Needed: 20,000 plates a year that close the top of a toy-sized gripper and hold its servo. The plate lies on three M3 standoffs; from the midpoint of the rear two, which are 20 mm to either side, the third is 26.9 mm forward. M3 screws with 7 mm heads go in from above. The servo hangs shaft down, its ears on the plate. Its shaft is 12.5 mm to the left and 15.9 mm forward, and its 22.6 x 12 mm body, long side across, is centred 7.1 mm to the left. M2.5 screws pass through ears with holes 28 mm apart. It stalls at 0.165 N m. A 5 mm screwdriver must pass down at 26.5 mm to either side, 0.8 mm behind the datum.

The plate has to place the servo's shaft exactly and leave the screwdriver its path. I stamp it from 1.5 mm aluminium 5052-H32. Holes, window and outline come from one tool, and the plate is anodised black.

The window is 0.15 mm larger than the servo's body all round. The ear screws go into two holes tapped M2.5 in the plate; 1.5 mm gives a little over three threads. At stall each screw takes 0.165 / 0.028 = 6 N sideways, so that is enough, and no loose nuts are needed.

The half width of 23.5 mm is a compromise. It leaves 3 mm to the screwdriver's axis, and 1.15 mm of metal outside the left ear's hole, the thinnest place in the plate. At the front, a pointed tab reaches out just far enough to support the third screw's head. Two slots, 3.2 mm wide, are pierced as well.

CAD program (build123d, mm):

```python
"""Top panel. x: to the left, y: backward, z: up from its underside; the origin is 45.3 mm behind the midpoint of the rear two standoffs."""

import math
from build123d import *

M3_CLEAR = 3.2
SHEET = 1.5
PILLARS = [(20, -45.3), (-20, -45.3), (0, -72.2)]
PANEL_X, PANEL_REAR, PANEL_FRONT, PANEL_CHAMFER, PANEL_TAB = 23.5, -41.5, -71.2, 4.6, 6.3
SLOT_W, SIDE_SLOT, REAR_SLOT_X = 3.2, [(-15.1, -61), (-15.1, -65.7)], 10.1
SECTOR_MODULE = 1.25
SECTOR_TEETH = 20
PIVOT_X, PIVOT_Y = SECTOR_MODULE * SECTOR_TEETH / 2, -61.2
SERVO_L = 22.6
SERVO_W = 12
SERVO_MID = 5.4
EAR_HOLES = 28
EAR_SCREWS = [(PIVOT_X - SERVO_MID + side * EAR_HOLES / 2, PIVOT_Y) for side in (1, -1)]


def outline(corners, plane=Plane.XY):
    """A face on the plane from corners (x, y) or (x, y, radius)."""
    points, ends = [Vector(c[0], c[1]) for c in corners], []
    for k, corner in enumerate(corners):
        p, r = points[k], corner[2] if len(corner) > 2 else 0
        a, b = (points[k - 1] - p).normalized(), (points[(k + 1) % len(points)] - p).normalized()
        half = math.radians(a.get_angle(b)) / 2
        reach = r / math.tan(half)
        ends.append((p + a * reach, p + (a + b).normalized() * (r / math.sin(half) - r), p + b * reach) if r else (p, None, p))
    edges = []
    for (start, middle, end), following in zip(ends, ends[1:] + ends[:1]):
        if middle is not None:
            edges.append(Edge.make_three_point_arc(start, middle, end))
        if (following[0] - end).length > 1e-6:
            edges.append(Edge.make_line(end, following[0]))
    face = Face(Wire(edges))
    return plane * (face if face.normal_at().Z > 0 else -face)


def oblong(x0, x1, y0, y1, r=0):
    return [(x0, y0, r), (x1, y0, r), (x1, y1, r), (x0, y1, r)]


def mirrored(corners):
    return [(-x, *rest) for x, *rest in reversed(corners)]


def symmetric(half):
    return half + mirrored([c for c in half if c[0]])


def rounds(places, d, z0, z1, mode=Mode.ADD):
    """Upright round bosses, or holes, at each place (x, y)."""
    with Locations(*[(x, y, (z0 + z1) / 2) for x, y in places]):
        Cylinder(d / 2, abs(z1 - z0), mode=mode)


TOP_OUTLINE = symmetric([(0, PANEL_FRONT - PANEL_TAB, 4), (PANEL_TAB, PANEL_FRONT, 1), (PANEL_X - PANEL_CHAMFER, PANEL_FRONT, 1), (PANEL_X, PANEL_FRONT + PANEL_CHAMFER, 1), (PANEL_X, PANEL_REAR, 3.5)])
TOP_SLOTS = [SIDE_SLOT, [(-REAR_SLOT_X, PILLARS[0][1]), (REAR_SLOT_X, PILLARS[0][1])]]
WINDOW_OUTLINE = oblong(PIVOT_X - SERVO_MID - SERVO_L / 2 - 0.15, PIVOT_X - SERVO_MID + SERVO_L / 2 + 0.15, PIVOT_Y - SERVO_W / 2 - 0.15, PIVOT_Y + SERVO_W / 2 + 0.15, 0.8)

with BuildPart() as panel:
    extrude(outline(TOP_OUTLINE), SHEET)
    extrude(outline(WINDOW_OUTLINE), SHEET, mode=Mode.SUBTRACT)
    with BuildSketch():
        for a, b in TOP_SLOTS:
            SlotCenterPoint((Vector(a) + Vector(b)) / 2, b, SLOT_W)
    extrude(amount=SHEET, mode=Mode.SUBTRACT)
    rounds(PILLARS, M3_CLEAR, 0, SHEET, Mode.SUBTRACT)
    rounds(EAR_SCREWS, 2.5, 0, SHEET, Mode.SUBTRACT)  # tapped M2.5

result = panel.part
```
